A drone's autopilot has to be isolated from rotor vibration. It will float on four hollow silicone balls between two identical plates, one taped to the deck and one taped under the autopilot. Design that plate; we'll need 6,000 a year.

The autopilot is 70 mm long (x) and 45 mm wide (y), centred on the origin, and each tape pad is 40 x 30 mm. A ball is 13 mm across. Its neck suits a 7 mm hole in a 1.5 mm sheet, and its 10 mm lip is pushed through by hand.

Around it on the deck are a receiver from x = -47, a switch from y = -50, a radio from y = 59, and a round mast foot, 22 mm across, at (45, 35). The load is only the autopilot's 34 g.

The balls should stand outside the autopilot's 45 mm width, so that fingers can reach their lips. I put them at x = ±22, y = ±31, where a 13 mm ball clears the case by 2 mm. That spread also resists rocking.

The plate is a 58 x 44 mm body, ample for the tape, with four rounded ears that bring it to 76 mm across. Each ear has a 7 mm radius and leaves 3.5 mm of sheet round its 7 mm hole. The ear nearest the mast foot clears it by about 5 mm. Inner corners at the ears have a 4 mm radius.

The ball's neck sets the thickness at 1.5 mm. Phenolic laminate is stiff and light enough for 34 g and can be drilled and routed straight from sheet. The outline is symmetrical, so the plate fits either way up and in both places. A 16 mm hole opens the middle.

CAD program (FreeCAD, mm):

```python
"""Damper plate."""

import FreeCAD as App
import Part
from FreeCAD import Vector

MOUNT_T, MOUNT, MOUNT_EAR, MOUNT_WINDOW = 1.5, (58, 44), 7, 16
BALLS = [(x, y) for x in (-22, 22) for y in (-31, 31)]
BALL_NECK = 7

x, y = BALLS[-1]
side, top = MOUNT[0] / 2, MOUNT[1] / 2
inner, tip = x - MOUNT_EAR, y + MOUNT_EAR

# half of the outline, from the right side over the upper ears to the left side
upper = [
    Part.Arc(Vector(side, y, 0), Vector(x, tip, 0), Vector(inner, y, 0)).toShape(),
    Part.makePolygon([
        Vector(inner, y, 0),
        Vector(inner, top, 0),
        Vector(-inner, top, 0),
        Vector(-inner, y, 0),
    ]),
    Part.Arc(Vector(-inner, y, 0), Vector(-x, tip, 0), Vector(-side, y, 0)).toShape(),
]
# the lower ears, back to the right side
lower = [
    Part.Arc(Vector(-side, -y, 0), Vector(-x, -tip, 0), Vector(-inner, -y, 0)).toShape(),
    Part.makePolygon([
        Vector(-inner, -y, 0),
        Vector(-inner, -top, 0),
        Vector(inner, -top, 0),
        Vector(inner, -y, 0),
    ]),
    Part.Arc(Vector(inner, -y, 0), Vector(x, -tip, 0), Vector(side, -y, 0)).toShape(),
]
left = Part.makeLine(Vector(-side, y, 0), Vector(-side, -y, 0))
right = Part.makeLine(Vector(side, -y, 0), Vector(side, y, 0))

edges = [e for s in upper + [left] + lower + [right] for e in s.Edges]
plan = Part.Face(Part.Wire(edges))
plate = plan.extrude(Vector(0, 0, MOUNT_T))

# inner corners between the ears and the mount
corners = [
    e for e in plate.Edges
    if abs(abs(e.CenterOfMass.x) - inner) < 0.1 and abs(abs(e.CenterOfMass.y) - top) < 0.1
]
plate = plate.makeFillet(4, corners)

holes = [Part.makeCylinder(MOUNT_WINDOW / 2, MOUNT_T + 2, Vector(0, 0, -1))]
for x, y in BALLS:
    holes.append(Part.makeCylinder(BALL_NECK / 2, MOUNT_T + 2, Vector(x, y, -1)))

result = plate.cut(holes)
Part.show(result)
```
